Design the sheet for a 152 mm high servo motor stator that is also the motor's outer wall, open to coolant and held between brackets with octagonal joints 173 mm across flats. From the shaft axis, with one flat facing 0 degrees, it surrounds a 113 mm eight-pole rotor that sends 2.3 mWb a pole at up to 133 Hz, and carries 36 coils, two coil sides to a slot, each of 22 turns of 1.25 mm wire laid in from the bore. Four M6 bolts pass through on a 172 mm circle from 22.5 degrees, and 4 mm pins enter from both ends on a 178.6 mm circle at 67.5 and 247.5 degrees; stacks of 0.5 mm sheet would take about 1.8 million pieces a year.

At 1.8 million sheets a year a progressive die is the clear choice, in 0.5 mm M400-50A. The outline follows the brackets: an octagon 173 mm across flats with R6 edges. The bore is 114 mm, for a least air gap of 0.5 mm.

The 36 teeth are 4.6 mm wide with parallel sides, so the flux density stays even along them; at no load it peaks near 1.1 T. The yoke is 8.35 mm behind the slots that face a flat, and half a pole's flux makes 1.15 mWb / (8.35 x 152 mm) = 0.9 T there. A slot has about 135 mm², of which 44 wires fill 54 mm², or 40%. That leaves room for insulation. The 2.8 mm mouth lets the 1.25 mm wires in.

The bolt holes are 6.6 mm and sit at the octagon's edges, with 5 mm of steel inside them and 3.7 mm outside. I punch four 4 mm pin holes, not two, so that the stack can also be lined up on pins.

CAD program (CadQuery, mm):

```python
"""Stator lamination."""

import math
import cadquery as cq

BODY = 173
EDGE_R = 6
EDGE_CIRCLE, PIN_CIRCLE = 86, 89.3  # radii on which the tie bolts stand, and the pins
TIE_ANGLE, CAP_SCREW_ANGLE = 22.5, 67.5  # first bolt hole and first pin hole, four of each, at alternate edges; the pins share the angle of the motor's cap screws, which don't reach the sheet
CLEAR = {2: 2.2, 3: 3.4, 4: 4.5, 5: 5.5, 6: 6.6}  # clearance holes, ISO 273
DOWEL_D = 4
SHEET_T = 0.5
BORE_D, SLOTS, TOOTH, SLOT_MOUTH, SLOT_TOP, SLOT_FOOT = 114, 36, 4.6, 2.8, 58.5, 74
SLOT_ANGLE = 360 / SLOTS


def polar(radius, angle):
    return radius * math.cos(math.radians(angle)), radius * math.sin(math.radians(angle))


def around(radius, first, count=4):
    return [polar(radius, first + 360 * k / count) for k in range(count)]


def lean(height, angle):
    """How far a line at this angle moves sideways over this height."""
    return height * math.tan(math.radians(angle))


TIE_BOLTS = around(EDGE_CIRCLE, TIE_ANGLE)
PINS = around(PIN_CIRCLE, CAP_SCREW_ANGLE)


def octagon(across, thickness, radius=EDGE_R):
    corners = around(across / 2 / math.cos(math.radians(22.5)), 22.5, 8)
    return cq.Workplane("XY").polyline(corners).close().extrude(thickness).edges("|Z").fillet(radius)


FLANK_ANGLE = SLOT_ANGLE / 2  # a slot's flanks are parallel to the teeth
SLOT_R = SLOT_FOOT * math.sin(math.radians(FLANK_ANGLE)) - TOOTH / 2


def slot_punch():
    """The slot on +X, with its mouth into the bore."""
    x, y = polar(SLOT_R, 90 + FLANK_ANGLE)
    half = y - lean(SLOT_FOOT + x - SLOT_TOP, FLANK_ANGLE)
    body = (
        cq.Workplane("XY")
        .moveTo(SLOT_FOOT + x, y)
        .lineTo(SLOT_TOP, half)
        .lineTo(SLOT_TOP, -half)
        .lineTo(SLOT_FOOT + x, -y)
        .threePointArc((SLOT_FOOT + SLOT_R, 0), (SLOT_FOOT + x, y))
        .close()
        .extrude(SHEET_T)
    )
    mouth = cq.Workplane("XY").center(BORE_D / 2 + 0.5, 0).rect(4, SLOT_MOUTH).extrude(SHEET_T)
    return body.union(mouth)


punch = slot_punch().val()
slots = cq.Workplane("XY").polarArray(0, 0, 360, SLOTS).eachpoint(lambda loc: punch.moved(loc))

sheet = (
    octagon(BODY, SHEET_T)
    .faces(">Z")
    .workplane(origin=(0, 0, 0))
    .hole(BORE_D)
    .pushPoints(TIE_BOLTS)
    .hole(CLEAR[6])
    .pushPoints(PINS)  # for the stacking pins and the dowels
    .hole(DOWEL_D)
    .cut(slots)
)

result = sheet
```
